Please design the mass that balances part of a robot's forearm. It hangs on a crank behind the shoulder and must give at least 1,100 N·m about the crank's axis when level.

Datum: crank axis; x forward, y left from the arm's middle, z up.

- Joint face at x = −580. M16 x 55 screws come through a 30 mm flange at y 35 and 175, z −15 and 85. Two 12 mm dowels stand 15 proud at y 35 and 175, z 35.
- A link, 52 thick and 84 deep, pivots at x −400, z 0 on y = 100. It folds down to 22° above the x axis.
- The upper arm's back then comes down to a line from x −759, z 230 to x −1,032, z 343. The elbow's left ear, radius 87, is centred at x −971, z 398.
- Both ends of the mass need three M12 threads, 20 deep, on bosses faced at y −120 and 354: at x −1,125, z 160 and 240, and at x −1,045, z 160.

It works uncovered, in dust and splash. 600 a year.

Weight far from the axis does most, so a slim neck leads back to a head of 462 x 220 x 186 mm. Cast iron is dense and cheap, and sand casting suits a piece this heavy at 600 a year. It comes to about 131 kg with its centre 1.0 m out: 131 × 9.81 × 1.0 ≈ 1,290 N·m.

The link would cut through neck and head, so a groove 68 mm wide takes its 52, with 6 mm free on one side and 10 on the other. A recess lies under the elbow's left ear.

Two narrow cores run sideways from the groove and stop 44 mm short of the ends. They split the thick head into walls that freeze more evenly.

At the joint the weight gives about 550 N·m, or 2.7 kN in each upper screw over the 100 mm between rows. M16 threads 28 deep take that. One dowel enters a hole, the other a slot.

The model, in build123d:

```python
"""Counterweight."""

import math
from functools import cache
from typing import NamedTuple
from build123d import *

X, Y, Z = Vector(1, 0, 0), Vector(0, 1, 0), Vector(0, 0, 1)
RIGHT, LEFT = -1, 1
DRAFT = 1.2
PITCH = {4: 0.7, 5: 0.8, 6: 1, 8: 1.25, 10: 1.5, 12: 1.75, 16: 2, 20: 2.5}
DOWEL_SLOT = 1  # longer than it is wide
DRILL_POINT = 140


class Holes(NamedTuple):
    """Like holes. way points out of the metal; bore is a counterbore (diameter, depth)."""
    spots: list
    way: Vector
    d: float
    depth: float
    kind: str = "drilled"  # drilled, reamed or tapped
    through: bool = False
    bore: tuple = (0, 0)
    fine: float = 0  # the pitch of a fine thread
    point: float = DRILL_POINT

    @property
    def pitch(self):
        return self.fine or PITCH[self.d]

    @property
    def drill_d(self):
        return round(self.d - self.pitch, 1) if self.kind == "tapped" else self.d

    @property
    def drill_depth(self):
        return self.depth + (0 if self.through else 3 * self.pitch if self.kind == "tapped" else 0)

    def seats(self):
        """Where the screws' heads bear."""
        return [axis_at(p - self.way * self.bore[1], self.way).location for p in self.spots]


def axis_at(point, way, across=None):
    """The plane at a point whose z is the way."""
    way = Vector(way)
    return Plane(origin=point, x_dir=across or (Y if abs(way.X) > 0.9 else X - way * way.X), z_dir=way)


def rectangle(width, height, radius=0, at=(0, 0)):
    return [(at[0] + i * width / 2, at[1] + j * height / 2, radius) for i, j in ((-1, -1), (1, -1), (1, 1), (-1, 1))]


def tapped(spots, way, size, depth, through=False):
    return Holes([Vector(p) for p in spots], Vector(way), size, depth, "tapped", through)


def reamed(spots, way, d, depth, through=False):
    return Holes([Vector(p) for p in spots], Vector(way), d, depth, "reamed", through)


BOSS = (17, 20)  # radius of its top, slope in degrees
LINK_Y, FORK = 100, (50, 64, 136, 160)  # the link's middle; the faces of the fork
WEIGHT_JOINT_X, WEIGHT_JOINT_Z, WEIGHT_JOINT_Y, JOINT_FLANGE = -580, (-42, 112), (20, 190), (30, 40)
WEIGHT_BOLTS = [(WEIGHT_JOINT_X, y, z) for y in (35, 175) for z in (-15, 85)]
WEIGHT_PINS = [(WEIGHT_JOINT_X, y, 35) for y in (35, 175)]
WEIGHT_JOINT_PINS = reamed(WEIGHT_PINS, X, 12, 16)
WEIGHT_JOINT_TAPS = tapped(WEIGHT_BOLTS, X, 16, 28)
WEIGHT_REAR, WEIGHT_HEAD_X, WEIGHT_HEAD_Z, WEIGHT_ENDS, WEIGHT_CORNER, WEIGHT_EDGE = -1190, -970, (107, 293), (-114, 348), 52, 7
WEIGHT_PARTING_Z = WEIGHT_HEAD_Z[0] + 1
WEIGHT_SIDE = [(WEIGHT_JOINT_X + 6, WEIGHT_JOINT_Z[0] - 2), (-680, 16, 200), (-905, WEIGHT_HEAD_Z[0], 160), (-1140, WEIGHT_HEAD_Z[0], 40), (WEIGHT_REAR - 6, 146), (WEIGHT_REAR - 6, WEIGHT_HEAD_Z[1]),
               (-1004, WEIGHT_HEAD_Z[1], 120), (-680, 174, 200), (WEIGHT_JOINT_X + 6, WEIGHT_JOINT_Z[1] - 1)]
WEIGHT_PLAN = [(WEIGHT_JOINT_X - 4, FORK[0] - 1), (WEIGHT_HEAD_X, 42, 75), *[(x, y, WEIGHT_CORNER) for y, xs in zip(WEIGHT_ENDS, ((WEIGHT_HEAD_X, WEIGHT_REAR), (WEIGHT_REAR, WEIGHT_HEAD_X))) for x in xs],
               (WEIGHT_HEAD_X, 164, 75), (WEIGHT_JOINT_X - 4, FORK[3] + 1)]
WEIGHT_GROOVE, WEIGHT_GROOVE_Y = [(-560, -30), (-640, 36), (-905, 158, 200), (-1130, 160, 60), (-1210, 214), (-1210, 320), (-560, 320)], (68, 136)  # the link folds into it
WEIGHT_RECESS, WEIGHT_RECESS_Y = [(-630, 320), (-630, 150), (-925, 244, 120), (-1070, 244, 14), (-1074, 320)], (LINK_Y, 260)  # for the left ear of the elbow
WEIGHT_CORES = [rectangle(28, 104, 13, (-1120, 204)), rectangle(28, 90, 13, (-1030, 185))]  # out of the groove to both sides, as the foundry pours no solid head of this size
WEIGHT_END_WALL = 44
WEIGHT_BOSSES, WEIGHT_BOSS_HEIGHT = [(-1125, 240), (-1125, 160), (-1045, 160)], 6
WEIGHT_BOSS_TAPS = [tapped([(x, y + side * WEIGHT_BOSS_HEIGHT, z) for x, z in WEIGHT_BOSSES], side * Y, 12, 20) for y, side in zip(WEIGHT_ENDS, (RIGHT, LEFT))]


def corner_runs(points):
    """For each corner (u, v) or (u, v, r): itself, the ends of its chamfer (negative r), or three points on its round."""
    corners, runs = [Vector(*p[:2]) for p in points], []
    for k, p in enumerate(points):
        here, size = corners[k], p[2] if len(p) > 2 else 0
        back, on = (corners[k - 1] - here).normalized(), (corners[(k + 1) % len(points)] - here).normalized()
        half = math.radians(back.get_angle(on)) / 2
        reach = size / math.tan(half) if size > 0 else -size
        crown = [here + (back + on).normalized() * (size / math.sin(half) - size)] if size > 0 else []
        runs.append([here + back * reach, *crown, here + on * reach] if size else [here])
    return runs


def outline(points, plane=Plane.XY):
    """A closed sketch through the corners."""
    runs = corner_runs(points)
    with BuildSketch(plane) as sketch:
        with BuildLine():
            for before, run in zip(runs[-1:] + runs, runs):
                Line(before[-1], run[0])
                if len(run) > 1:
                    (ThreePointArc if len(run) == 3 else Line)(*run)
        make_face()
    return sketch.sketch


def side_plane(y):
    return Plane.XZ.offset(-y)


def spun(profile, at=(0, 0, 0), way=Z, mode=Mode.ADD):
    """Revolves an (r, z) profile about the way."""
    axis = axis_at(at, way)
    revolve(outline(profile, Plane(origin=at, x_dir=axis.x_dir, z_dir=-axis.y_dir)), Axis(at, way), mode=mode)


def across_y(points, y0, y1, mode=Mode.ADD):
    extrude(outline(points, side_plane(y0)), y1 - y0, dir=Y, mode=mode)


def across_x(points, x0, x1, mode=Mode.ADD):
    extrude(outline(points, Plane.YZ.offset(x0)), x1 - x0, dir=X, mode=mode)


def inset(points, by):
    """The outline with each side moved inward."""
    corners = [Vector(*p[:2]) for p in points]
    turn = math.copysign(1, sum(a.cross(b).Z for a, b in zip(corners, corners[1:] + corners[:1])))
    result = []
    for k, p in enumerate(points):
        a, b = (corners[k] - corners[k - 1]).normalized(), (corners[(k + 1) % len(points)] - corners[k]).normalized()
        q = corners[k] + Z.cross(a + b) * (turn * by / (1 + a.dot(b)))
        size = p[2] if len(p) > 2 else 0
        result.append((q.X, q.Y, max(size - by * math.copysign(1, turn * a.cross(b).Z), 2) if size > 0 else size))
    return result


def drafted(points, plane, *heights, slope=DRAFT, mode=Mode.ADD):
    """An outline on the parting plane, drawn in by the draft toward each height."""
    levels = sorted((0, *heights))
    loft([outline(inset(points, abs(h) * math.tan(math.radians(slope))), plane.offset(h)) for h in levels], ruled=True, mode=mode)


def bosses(tops, way, height, radius=BOSS[0], slope=BOSS[1]):
    """Cast bosses with their tops at the points."""
    for top in tops:
        spun([(0, 0), (radius, 0, 3), (radius + height * math.tan(math.radians(slope)), -height), (0, -height)], top, way)


def hole_profile(holes):
    r, (wide, sunk) = holes.drill_d / 2, holes.bore
    mouth = [(wide / 2, 0.5), (wide / 2, -sunk), (holes.d / 2, -sunk)] if wide else [(holes.d / 2, 0.5)]
    if holes.through:
        return [(0, 0.5), *mouth, (holes.d / 2, -holes.depth - 0.5), (0, -holes.depth - 0.5)]
    pilot = [(r, -holes.depth), (r, -holes.drill_depth)] if holes.kind == "tapped" else []
    return [(0, 0.5), *mouth, (holes.d / 2, -holes.depth), *pilot, (0, -holes.drill_depth - r / math.tan(math.radians(holes.point / 2)))]


def drill(*patterns):
    """Cuts patterns of holes."""
    for holes in patterns:
        tool = make_ring(tuple(hole_profile(holes)))
        with Locations(*[axis_at(p, holes.way).location for p in holes.spots]):
            add(tool, mode=Mode.SUBTRACT)


def dowel_slot(spot, into, d, depth, centre):
    """It points at the pilot or dowel that centres the piece, so that its own dowel only clocks it."""
    with BuildSketch(axis_at(spot, into, spot - centre)) as slot:
        SlotCenterToCenter(DOWEL_SLOT, d)
    extrude(slot.sketch, depth, mode=Mode.SUBTRACT)


def dowel_pair(holes):
    """A reamed hole and a slot."""
    first, second = holes.spots
    drill(holes._replace(spots=[first]))
    dowel_slot(second, -holes.way, holes.d, holes.depth, first)


@cache
def make_ring(profile):
    with BuildPart() as ring:
        spun(profile)
    return ring.part


def joint_flange(x0, x1):
    """The bolting flange between crank and counterweight."""
    across_x(rectangle(WEIGHT_JOINT_Y[1] - WEIGHT_JOINT_Y[0], WEIGHT_JOINT_Z[1] - WEIGHT_JOINT_Z[0] + 8, 10, (sum(WEIGHT_JOINT_Y) / 2, sum(WEIGHT_JOINT_Z) / 2)), x0, x1)


@cache
def counterweight_skin():
    with BuildPart() as skin:
        drafted(WEIGHT_PLAN, Plane.XY.offset(WEIGHT_PARTING_Z), -160, 200)
        across_y(WEIGHT_SIDE, WEIGHT_ENDS[0] - 5, WEIGHT_ENDS[1] + 5, Mode.INTERSECT)
        top, flanks = ([e for f in skin.faces() if low < f.normal_at().Z < high for e in f.edges()] for low, high in ((0.5, 2), (0, 0.5)))
        fillet([e for e in top if e in flanks and e.center().X < WEIGHT_JOINT_X - 10], WEIGHT_EDGE)
        for taps in WEIGHT_BOSS_TAPS:
            bosses(taps.spots, taps.way, 22, 20, 32)
    return skin.part


@cache
def counterweight_casting():
    with BuildPart() as casting:
        add(counterweight_skin())
        joint_flange(WEIGHT_JOINT_X - JOINT_FLANGE[1], WEIGHT_JOINT_X)
        across_y(WEIGHT_GROOVE, *WEIGHT_GROOVE_Y, Mode.SUBTRACT)
        across_y(WEIGHT_RECESS, *WEIGHT_RECESS_Y, Mode.SUBTRACT)
        for core in WEIGHT_CORES:
            across_y(core, WEIGHT_ENDS[0] + WEIGHT_END_WALL, WEIGHT_ENDS[1] - WEIGHT_END_WALL, Mode.SUBTRACT)
    return casting.part


with BuildPart() as weight:
    add(counterweight_casting())
    drill(WEIGHT_JOINT_TAPS, *WEIGHT_BOSS_TAPS)
    dowel_pair(WEIGHT_JOINT_PINS)

result = weight.part
```
